- Bottom cover of a 90 mm talking cube for children; it also carries the cell.
- Datum: cube axis and underside; x toward the screen, y away from the speaker; mm.
- Housing: ends at z2.2, 86 square inside with 3 mm corners; outer edges have 5 mm radii.
- Frame posts to screw to: (−30,±24) at z22, (35.5,±24) at z4.2. Screws 2.5x8, heads 4.8.
- Frame wall behind the knob: inner face at y−27.8, ends at z4.2. It needs backing near x−9.5, as the knob takes a push of 50 N.
- Cell: 19x69, along x, centre (−5.8,6,12.8). Its strap seats at z10, with screws at (−8,6±16.5).
- Drain pipe: 7.5 outside, ends at z22, (−21,−14.5); the water must leave underneath.
- Volume knob: needs a fixed stop 5 wide and 1.8 thick at (−4.9,−36.3), up to z35.3. It takes 40 N along x near z33.7; the frame can back it at z28.5. It also keeps the knob from turning to where it comes out, 20 degrees past either end of its scale.
- Four soft feet, moulded on, on a 70 square; 53 N in all.
- Label: 32x26 with 1 mm corners, 0.1 thick, sunk in the middle of the underside.
- 10,000 yearly, indoors.

Many neighbours reach down to this part, and all can be met by upright features on one floor. That suits a plain two-plate ABS moulding.

The floor is 2.2 mm thick, and a lip 3.3 mm high centres the housing with 0.2 mm of play. Screw wells rise to each post and leave 1.8 mm under the heads. The same 8 mm screw then bites 6.2 mm at all four places, though the posts end 17.8 mm apart in height.

Three saddles and two end walls 70 mm apart hold the cell. A chimney with an 8.2 mm bore overlaps the drain pipe by 3.2 mm and opens through the floor.

The knob's stop is a slender post. Free-standing, it would see about 40 x 31.5 / 12.3 = 102 MPa at the floor, over twice what ABS bears, so it relies on the frame's backing. Each foot gets a 9 mm recess and a 5.5 mm hole, so its rubber can grip from both sides.

CAD program (build123d, mm):

```python
"""Base."""

from math import radians, tan
from build123d import *

DRAFT = 1
FINE_DRAFT = 0.5  # polished cores, ribs and bores
ROOT_R = 0.5  # at the roots of bosses and walls
LEAD_IN = 0.4
PLAY = 0.3  # a side, at the label, the frame's wall and the mouths of the screw holes
CUT_R = 1  # corners of what is die cut
PILOT_D, CLEAR_D, BOSS_D, PILOT_DEPTH = 2.0, 2.7, 5.4, 7.5
SIDE, EDGE_R = 90, 5
HALF = SIDE / 2
WALL = 2.0
SEAM = 2.2  # the base closes the shell within its bottom radius
INNER = HALF - WALL
STOP_X = -4.9
STOP_Y = -36.3
STOP_Z = 35.3
STOP_W = 5
STOP_T = 1.8
FIT = 0.1
DRAIN_AT = (-21, -14.5)
SPOUT_BORE = 4.6
CHIMNEY_H = 23
CHIMNEY_BORE = 8.2
CHIMNEY_WALL = 1.1
DECK_TOP = 79.5
DECK_T = 2
BAFFLE_Y = -29.5
CHASSIS_WALL = 2.3
CHASSIS_Z = 4.2
REAR_POST_X = -30
REAR_POST_Z = 22
LUG_X = 35.5
BASE_SCREW_Y = 24
LIP_H, LIP_T, LIP_PLAY, SCREW_FLOOR, COUNTERBORE_D, SCREW_WELL_D = 3.3, 1.4, 0.2, 1.8, 5.4, 9
FOOT_D = 9
FOOT_SUNK = 0.8
FOOT_PITCH = 70
FOOT_NECK_D = 5.5
LABEL_W = 32
LABEL_H = 26
LABEL_SUNK = 0.2
CELL_D, CELL_L, CELL_X, CELL_Y, CELL_Z, CELL_PLAY, POCKET_L = 19, 69, -5.8, 6, 12.8, 0.3, 70  # protected 18650 pack
CRADLE_PITCH, CRADLE_RIBS, CRADLE_W, END_T, CHEEK_L = 24, 3, 23, 1.6, 8
PROP_X, PROP_L, PROP_Z = -9.5, 7, 8
STRAP_X = -8
STRAP_Z = 10
STRAP_SCREW_PITCH = 33
DECK_Z = DECK_TOP - DECK_T
UPRIGHT = (Align.CENTER, Align.CENTER, Align.MIN)
HANGING = (Align.CENTER, Align.CENTER, Align.MAX)


def lean(height, angle=FINE_DRAFT):
    return height * tan(radians(angle))


def under(z):
    """The plane at height z for what hangs from it."""
    return Plane((0, 0, z), z_dir=(0, 0, -1), x_dir=(1, 0, 0))


def flipped(points):
    """Places of the plan as they lie on a plane that looks down."""
    return [(x, -y) for x, y in points]


REAR_SCREWS = [(REAR_POST_X, BASE_SCREW_Y), (REAR_POST_X, -BASE_SCREW_Y)]
FRONT_SCREWS = [(LUG_X, BASE_SCREW_Y), (LUG_X, -BASE_SCREW_Y)]
STRAP_SCREWS = [(0, STRAP_SCREW_PITCH / 2), (0, -STRAP_SCREW_PITCH / 2)]
FEET = [(x * FOOT_PITCH / 2, y * FOOT_PITCH / 2) for x in (-1, 1) for y in (-1, 1)]


def pilot(depth=PILOT_DEPTH):
    """The hole that a screw forms its thread in, from a mouth at z = 0 downward; it has its size at half depth."""
    with BuildPart() as hole:
        Cone(PILOT_D / 2 - lean(depth / 2, DRAFT), PILOT_D / 2 + lean(depth / 2, DRAFT), depth, align=HANGING)
        Cone(PILOT_D / 2 - FIT, PILOT_D / 2 + PLAY, LEAD_IN, align=HANGING)
    return hole.part


def rings(edges, z):
    """The round edges at height z."""
    return edges.filter_by(GeomType.CIRCLE).filter_by_position(Axis.Z, z - FIT, z + FIT)


def cube():
    with BuildPart() as body:
        Box(SIDE, SIDE, SIDE, align=UPRIGHT)
        fillet(body.edges(), EDGE_R)
    return body.part


def cube_foot():
    """What the base completes of the cube."""
    with BuildPart() as foot:
        add(cube())
        split(bisect_by=Plane.XY.offset(SEAM), keep=Keep.BOTTOM)
    return foot.part


# Closes the shell and cradles the cell
floor, lip = Plane.XY.offset(SEAM), INNER - LIP_PLAY
with BuildPart() as base:
    add(cube_foot())
    with BuildPart():
        with BuildSketch(floor):
            RectangleRounded(2 * lip, 2 * lip, EDGE_R - WALL - LIP_PLAY)
        rim = extrude(amount=LIP_H, taper=2 * DRAFT)
        chamfer(rim.edges().group_by(Axis.Z)[-1], LEAD_IN)
        with BuildSketch(under(SEAM + LIP_H)):
            RectangleRounded(2 * (lip - LIP_T), 2 * (lip - LIP_T), EDGE_R - WALL - LIP_T)
        extrude(amount=LIP_H, taper=DRAFT, mode=Mode.SUBTRACT)
    # Cradle: three saddles, and two end walls with cheeks
    with BuildPart():
        with BuildSketch(floor):
            with Locations((CELL_X, CELL_Y)):
                with GridLocations(CRADLE_PITCH, 1, CRADLE_RIBS, 1):
                    Rectangle(END_T, CRADLE_W)
        extrude(amount=CELL_Z - SEAM - CELL_D / 5, taper=DRAFT)
        with Locations((CELL_X, CELL_Y, CELL_Z)):
            Cylinder(CELL_D / 2, CELL_L, rotation=(0, 90, 0), mode=Mode.SUBTRACT)
    with BuildSketch(floor):
        with Locations((CELL_X, CELL_Y)):
            Rectangle(POCKET_L + 2 * END_T, CRADLE_W)
            Rectangle(POCKET_L, CELL_D + 2 * CELL_PLAY, mode=Mode.SUBTRACT)
            Rectangle(POCKET_L + 2 * (END_T - CHEEK_L), CRADLE_W, mode=Mode.SUBTRACT)
    extrude(amount=CELL_Z - SEAM, taper=FINE_DRAFT)
    # A rib behind the foot of the frame's wall takes a push on the knob
    with BuildSketch(floor):
        with Locations((PROP_X, BAFFLE_Y + CHASSIS_WALL - lean(DECK_Z) + PLAY)):
            Rectangle(END_T, PROP_L, align=(Align.CENTER, Align.MIN))
    extrude(amount=PROP_Z - SEAM, taper=DRAFT)
    chamfer(base.edges(Select.LAST).group_by(Axis.Z)[-1].sort_by(Axis.Y)[0], 2 * LEAD_IN)
    # The knob's stop: with the base on, the knob can't turn to where it comes out
    with BuildSketch(floor):
        with Locations((STOP_X, STOP_Y)):
            Rectangle(STOP_W + 2 * lean(STOP_Z - SEAM), STOP_T + 2 * lean(STOP_Z - SEAM))
    extrude(amount=STOP_Z - SEAM, taper=FINE_DRAFT)
    chamfer(base.edges(Select.LAST).group_by(Axis.Z)[-1], LEAD_IN)
    # A chimney takes the end of the drain pipe and lets the water out underneath
    with BuildSketch(floor):
        with Locations(DRAIN_AT):
            Circle(CHIMNEY_BORE / 2 + CHIMNEY_WALL + lean(CHIMNEY_H))
    extrude(amount=CHIMNEY_H, taper=FINE_DRAFT)
    fillet(rings(base.edges(Select.LAST), SEAM), ROOT_R)
    with BuildSketch(under(SEAM + CHIMNEY_H)):
        with Locations(flipped([DRAIN_AT])):
            Circle(CHIMNEY_BORE / 2)
    extrude(amount=CHIMNEY_H, taper=FINE_DRAFT, mode=Mode.SUBTRACT)
    with Locations((*DRAIN_AT, SEAM)):
        Hole(SPOUT_BORE / 2, SEAM)
    # Two bosses for the strap's screws
    with BuildSketch(floor):
        with Locations((STRAP_X, CELL_Y)):
            with Locations(STRAP_SCREWS):
                Circle(BOSS_D / 2)
    extrude(amount=STRAP_Z - SEAM, taper=DRAFT)
    fillet(rings(base.edges(Select.LAST), SEAM), ROOT_R)
    with Locations((STRAP_X, CELL_Y, STRAP_Z)):
        with Locations(STRAP_SCREWS):
            add(pilot(STRAP_Z - SEAM), mode=Mode.SUBTRACT)
    # Screw wells, low at the front and tall at the rear
    for places, top in ((FRONT_SCREWS, CHASSIS_Z), (REAR_SCREWS, REAR_POST_Z)):
        with BuildSketch(floor):
            with Locations(places):
                Circle(SCREW_WELL_D / 2)
        extrude(amount=top - SEAM, taper=FINE_DRAFT)
        fillet(rings(base.edges(Select.LAST), SEAM), ROOT_R)
        with BuildSketch():
            with Locations(places):
                Circle(COUNTERBORE_D / 2 + lean(top))
        extrude(amount=top - SCREW_FLOOR, taper=FINE_DRAFT, mode=Mode.SUBTRACT)
        with Locations([(x, y, top) for x, y in places]):
            Hole(CLEAR_D / 2, 2 * SCREW_FLOOR)
    with Locations(under(0)):
        with Locations(FEET):
            CounterBoreHole(FOOT_NECK_D / 2, FOOT_D / 2, FOOT_SUNK, SEAM)
    with BuildSketch():
        RectangleRounded(LABEL_W + 2 * PLAY, LABEL_H + 2 * PLAY, CUT_R + PLAY)
    extrude(amount=LABEL_SUNK, mode=Mode.SUBTRACT)

result = base.part
```
